Every wheel of a field machine is welded up round a hub that slides on its drive shaft; 480 hubs are needed a year. The datum is the bearing spacer that the hub is drawn against. From there the shaft is round, 29.97 mm, for 25 mm, and then a hexagon of 23.85 mm across flats and 27 mm over its corners, up to 66 mm. An M12 bolt with a 35 mm washer goes into the shaft's end. Three or six spokes of 22 mm tube are welded on radially, centred 41 mm out, with a 3 mm web disc from 52 to 55 mm. The wheel passes up to 555 N·m and carries 4.6 kN in a bump. Dealers must get it off in the field.

Centring and driving are kept apart. A round bore of 30.05 mm over the first 26 mm centres the wheel with 0.08 mm of play, and a 24 mm hexagon over the remaining 42 mm drives it. Neither has to be a tight fit, so the wheel slides off once the bolt is out.

About 39 mm of the hexagon is in contact. With the pressure rising toward the corners, 555 N·m gives roughly 180 MPa at the edges, below the 215 MPa yield of S235 in bar over 40 mm thick. That steel also welds well to the spokes.

The hub is 68 mm long, 2 mm more than the shaft, so the washer clamps the hub against the spacer and not the shaft's own end. An outside diameter of 50 mm leaves 11 mm of wall at the hexagon's corners, and room for six 22 mm spokes. It is turned from bar, bored 24.25 mm as a pilot, and the six corners are broached. Welding on the spokes and the web can draw the hub in by as much as its 0.08 mm of play, so once the wheel has cooled the round bore is reamed to 30.05 mm and the broach is drawn through again.

The model, in OpenSCAD:

```openscad
// Wheel hub. z runs outward along the shaft, and the face of the bearing spacer lies at z = 74.

$fn = 96;

WHEEL_HUB_D = 50;
HUB_ENDS = [74, 142];
HUB_HEX = 100;
HEX = 24;

seat_d = 30.05;
relief_d = HEX + 0.25;
edge = 1;
eps = 0.01;

// A hexagonal bore, HEX across the flats, with a corner on +x.
module hex_bore(low, high) {
    translate([0, 0, low - eps])
        cylinder(h = high - low + 2 * eps, d = HEX / cos(30), $fn = 6);
}

// Revolves the hub's section about z, both ends chamfered.
module turned(low, high) {
    rotate_extrude()
        polygon([
            // outside
            [WHEEL_HUB_D / 2 - edge, low],
            [WHEEL_HUB_D / 2, low + edge],
            [WHEEL_HUB_D / 2, high - edge],
            [WHEEL_HUB_D / 2 - edge, high],
            // inside
            [relief_d / 2 + edge, high],
            [relief_d / 2, high - edge],
            [relief_d / 2, HUB_HEX],
            [seat_d / 2, HUB_HEX],
            [seat_d / 2, low + edge],
            [seat_d / 2 + edge, low]
        ]);
}

module wheel_hub() {
    low = HUB_ENDS[0];
    high = HUB_ENDS[1];
    // the round seat centres it, and the hexagon drives it
    difference() {
        turned(low, high);
        hex_bore(HUB_HEX, high);
    }
}

wheel_hub();
```
